Six posts hold the deck and roof of a quadcopter 20 mm apart, with the electronics between them. M2 screws enter each end on the post's axis: from below they reach 5.5 mm into four of the posts and 3.5 mm into the other two, and from above 3.5 mm into all. The four main posts also anchor the arms, whose thrust pulls on the lower screw with up to 22 N. Soft holders slide over the other two, so the outside must be smooth and the ends free of burrs. The aircraft has a strict mass limit and lands in wet grass. With six in each kit, the shop makes 6,000 a year.

One post for all six places keeps the kit simple, so both ends are alike and suit the deepest screw. Each is tapped M2 to 6.5 mm, which takes the 5.5 mm screw with 1 mm to spare. The core holes go 7.7 mm deep, so 4.6 mm of solid metal remains in the middle.

I turn them from 4 mm 6061 aluminium bar, which gives a smooth outside with no cut along the length and 1 mm of wall round the thread. A post weighs 205 mm³ x 2.7 = 0.55 g. In steel, six would add more than 6 g.

Each end is faced, drilled and tapped in a collet, which holds the 20 mm length and keeps the threads on the axis. A 0.2 mm chamfer breaks both rims, so that the soft holders aren't cut, and anodising protects the metal from damp.

The model, in build123d:

```python
"""Standoff."""

from build123d import *

BAY_H = 20
M2, M2_PITCH = 2, 0.4
M2_CORE = M2 - M2_PITCH
POST_D, POST_BREAK, POST_THREAD = 4, 0.2, 6.5

with BuildPart() as post:
    Cylinder(POST_D / 2, BAY_H, align=(Align.CENTER, Align.CENTER, Align.MIN))
    chamfer(post.edges().filter_by(GeomType.CIRCLE), POST_BREAK)
    with Locations((0, 0, BAY_H), Location((0, 0, 0), (180, 0, 0))):
        Hole(M2 / 2, POST_THREAD)
        Hole(M2_CORE / 2, POST_THREAD + 3 * M2_PITCH)

result = post.part
```
